- Fixes a 7.5 g lithium pouch pack to the flat floor of a drone's shell, through knocks and crashes.
- Datum: the pack's middle. The pouch covers x −23 to 18 and y ±8.5, with its long lower edges rounded by 1.4 mm. From x 18 to 23 come the sealed end and the protection board, which must carry no load.
- Height: the floor and the part above the pack are 5.7 mm apart, and the pouch is 5 mm thick. Leave it at least 0.5 mm to swell.
- 50,000 a year, placed by hand.

Of the 5.7 mm in height, the pouch takes 5 and swelling 0.5, which leaves 0.2 mm for the fixing. Clips or a strap would not fit; double-sided foam tape of 0.15 mm does, and leaves 0.55 mm.

The piece is 31 x 13 mm. It stops 5 mm short of each end of the pouch, so the sealed end and the protection board stay free. At y ±6.5 it also keeps to the flat of the underside, inside the rounded edges, where all of it sticks.

About 400 mm² of adhesive is ample for 7.5 g. A fall from 2 m that ends within 2 mm is a shock of about 1000 g: the load is then 74 N, or 0.18 N/mm², and acrylic foam tape bears about 0.5 N/mm² for so short a time. It is die-cut, with 1 mm corner radii.

The model, in build123d:

```python
"""Cell tape."""

from build123d import *

CELL_W = 17
TAPE_T = 0.15
GUARD_L = 5
PACK_L = 46


def outline(points, plane=Plane.XY):
    """A face with these corners, rounded where they have a radius."""
    with BuildSketch() as sketch:
        Polygon(*[p[:2] for p in points], align=None)
        for x, y, r in (p for p in points if len(p) > 2):
            fillet(sketch.vertices().sort_by_distance((x, y, 0))[0], r)
    return plane * sketch.face()


def oblong(xs, ys):
    (x0, x1), (y0, y1) = sorted(xs), sorted(ys)
    return [(x0, y0), (x1, y0), (x1, y1), (x0, y1)]


def tape_outline():
    return [(x, y, 1) for x, y in oblong((GUARD_L - PACK_L / 2, PACK_L / 2 - 2 * GUARD_L), (2 - CELL_W / 2, CELL_W / 2 - 2))]


with BuildPart() as tape:
    extrude(outline(tape_outline()), amount=TAPE_T)

result = tape.part
```
